A load limiter must know whether the swinging head of a glass lifter points straight ahead. An inductive switch, 12 mm in diameter with a range of 4 mm, is fixed 72.5 mm behind the swing axis and faces it. Design the target that it sees, 120 a year. The target rides on the arm between two plates whose inner faces are 35.4 mm apart, and the switch is 5 mm off the middle of that gap. The plates reach 73.5 mm behind the axis. The head locks every 45°, and the switch must be off at every position but straight. Rain and dust reach it, but no load does.

An inductive switch responds best to plain steel, so the target is a small S355 plate, laser-cut and welded between the arm plates. It is 35.4 mm long to fill the gap, which covers the switch's whole face although that sits off the middle.

Its face lies 70 mm from the axis. That leaves 2.5 mm to the switch, inside the 4 mm range, and keeps the target 3.5 mm behind the arm plates' edges, where knocks don't reach it. It is 20 mm wide, 4 mm more than the switch on each side. At the next lock position, 45° away, it has moved about 49 mm sideways and is far out of sight. The thickness is 6 mm.

The model, in CadQuery:

```python
"""Swing flag. The face that the switch sees is at z = 0, 70 mm behind the swing axis; z runs toward that axis, and x along it."""

import cadquery as cq

LINK_SHIM = (30, 42, 1)
LINK_Y = 37.5
LINK_T = 18
ARM_T = 20
EAR_T = 15
THRUST_WASHER = (32, 54, 1.5)
EAR_B = LINK_Y + LINK_T - EAR_T
ARM_B = EAR_B - THRUST_WASHER[2] - LINK_SHIM[2] - 0.3 - ARM_T
SWING_FLAG = (20, 6)

flag = cq.Workplane("XY").box(2 * ARM_B, *SWING_FLAG, centered=(True, True, False))

result = flag
```
